In a pipette, a polished steel pin slides through an O-ring that stands still, deep inside a plastic cone. This part closes the ring's groove from above, guides the pin and carries the return spring. Heights count from the groove's floor.

- The groove is 5.15 mm in bore and 1.2 mm high. Above it a 45° seat opens to 5.75 mm. The bore then widens by 0.5° a side to 6.4 mm at 41 mm, where a cup 12.4 mm across begins.
- The spring must not load the ring.
- The pin is 3.5 mm across and travels 13.5 mm. At the ring it must be centred within 0.08 mm.
- The spring is 8 mm outside, 6.8 mm inside and 108 mm long when free. It stands at 43 mm and presses down with 4.9 to 6.8 N.
- The pin's head comes down to 65.5 mm.
- Silicone grease is present, at 10 to 35 °C.
- Yearly need: 50,000.

The spring stands some 42 mm above the ring, so the part is a long tube with a flange. Acetal slides well on steel, and injection moulding suits 50,000 a year.

- **Nose:** a 45° edge lands on the cone's own seat, level with the groove's top, so the spring's force bypasses the ring. At 6.8 N the seat carries 6.8 / (π × (2.775² − 2.575²)) = 2 MPa.
- **Flange:** 10 mm across and 1.5 mm thick, it hangs 0.5 mm above the cup's floor. If it touched there, the nose might not seat.
- **Bore:** 3.65 mm at the nose leaves the pin 0.075 mm a side, right at the ring. It widens to 4.6 mm at the top, so the core draws out upward.
- **Tube:** its outside widens at the same 0.5°, which keeps the wall at 0.95 mm below the flange and 0.1 mm clear of the cone.
- **Spring guide:** 6.5 mm across and 14 mm long, it centres the lower coils and ends 8.5 mm short of the pin's head at full stroke.

CAD program (FreeCAD, mm):

```python
"""Seal support. A tube that closes the gland, guides the piston down to the ring and seats the return spring.

The part's z = 0 is the flange's underside, 41.5 mm above the groove's floor. seal_z (the groove's floor), cone_floor (the cup's floor)
and seal_flange_z (the flange's underside) count from a level 28 mm above the groove's floor.
"""

from math import radians, tan

import FreeCAD as App
import Part
from FreeCAD import Vector

draft = 0.5
lean = tan(radians(draft))
piston_d = 3.5
cone_floor = 13
seal_bore = 5.15
seal_z = -28
gland_h, gland_seat = 1.2, 0.3  # the seal support lands on a 45 degree seat above the ring
seal_flange_z = cone_floor + 0.5
guide_d = 6.5
guide_len = 14
flange_t = 1.5
support_flange_d = 10


def outline(*points):
    """A closed profile on the XZ plane; its points are (radius, height)."""
    corners = [Vector(x, 0, z) for x, z in points]
    return Part.Face(Part.makePolygon(corners + corners[:1]))


nose, r, top, tube = seal_z + gland_h - seal_flange_z, piston_d / 2 + 0.075, flange_t + guide_len, seal_bore / 2 + gland_seat - 0.1
support = outline((r, nose), (seal_bore / 2, nose), (tube, nose + gland_seat - 0.1), (tube - lean * nose, 0), (support_flange_d / 2, 0),
                  (support_flange_d / 2, flange_t), (guide_d / 2, flange_t), (guide_d / 2 - lean * guide_len, top - 0.6),
                  (guide_d / 2 - 0.4, top), (r + lean * (top - nose), top)).revolve(Vector(0, 0, 0), Vector(0, 0, 1), 360)

result = support
Part.show(result)
```
